Please design the strip below a cabinet hatch. It closes the front under the hatch, gives the hatch a rest and gives its latch something to catch.

Datum is the cabinet's front face, its lower edge and the left end of the 628 mm wide opening. Sheet walls of the cabinet adjoin at both ends, flush with the front face. A bar with M6 threads lies 2 mm behind that face; the threads are 25 mm up, at 149 and 384 mm.

The closed hatch's lower edge is 81 mm up. It sits on two rubber buffers, 6 mm high when squeezed, 21 mm behind the front face and 250 mm either side of the middle. The latch's cam is 20 mm wide, at mid-width. Its front face is 36.1 mm behind the datum face, and it reaches down to 88 mm. The latch's grip can be set.

Gas springs push the hatch outward with about 60 N at the cam. Indoors, 40 a year.

Three jobs, three faces: one strip of 2 mm DC01 with two bends does them all. It is laser-cut, bent, welded in between the cabinet's walls and powder-coated with them.

The front face is 75 mm high, so the ledge on top of it lies 6 mm under the hatch, just right for the squeezed buffers. The ledge runs back 34 mm and ends in an upstand 25 mm high. The upstand's back is 36 mm behind the front, 0.1 mm ahead of the cam as drawn. Bending and powder can shift it by more than that, so the latch's grip is set on the finished cabinet, and then it draws up without slack. Its top edge is at 100 mm, which gives the cam 12 mm to hold.

The 60 N act about 20 mm above the ledge. Even if only the cam's own 20 mm width resisted, 2 mm sheet would see 90 MPa.

Two 6.6 mm holes in the front face take the screws into the bar.

CAD program (CadQuery, mm):

```python
"""Vent sill, the strip under one hatch.

Drawn in its place on the car: the front face is y = 1310 and its lower edge z = 245.
The opening runs from x = -86, its left end seen from the front, to x = -714.
"""

import cadquery as cq

SHEET = 2
CLEAR = {3: 3.4, 4: 4.5, 5: 5.5, 6: 6.6, 8: 9, 10: 11, 12: 13.5, 16: 17.5}
HALF_L = 1310
FRAME_TOP = 245
SILL_SCREW_X = (235, 470, 730)
SILL_SCREW_Z = 270
BAY_X = (86, 714)
SILL_TOP = 320
SILL_DEEP = 34
KEEPER_TOP = 345


def bends(*points):
    """Selects the long edges through these (y, z) points."""
    middle = -sum(BAY_X) / 2
    first, second = [cq.selectors.NearestToPointSelector((middle, y, z)) for y, z in points]
    return first + second


def make_vent_sill():
    """The strip under a hatch; its upstand is the latch's keeper."""
    back = HALF_L - SILL_DEEP
    line = [(back, KEEPER_TOP), (back, SILL_TOP), (HALF_L, SILL_TOP), (HALF_L, FRAME_TOP)]
    other = [
        (back - SHEET, KEEPER_TOP),
        (back - SHEET, SILL_TOP - SHEET),
        (HALF_L - SHEET, SILL_TOP - SHEET),
        (HALF_L - SHEET, FRAME_TOP),
    ]

    # the inside radius is one thickness
    strip = (
        cq.Workplane("YZ", origin=(-BAY_X[1], 0, 0))
        .polyline([*line, *other[::-1]])
        .close()
        .extrude(BAY_X[1] - BAY_X[0])
        .edges(bends(line[1], other[2]))
        .fillet(SHEET)
        .edges(bends(other[1], line[2]))
        .fillet(2 * SHEET)
    )

    screws = (
        cq.Workplane("XZ", origin=(0, HALF_L, 0))
        .pushPoints([(-x, SILL_SCREW_Z) for x in SILL_SCREW_X[:2]])
        .circle(CLEAR[6] / 2)
        .extrude(5)
    )
    return strip.cut(screws)


result = make_vent_sill()
```
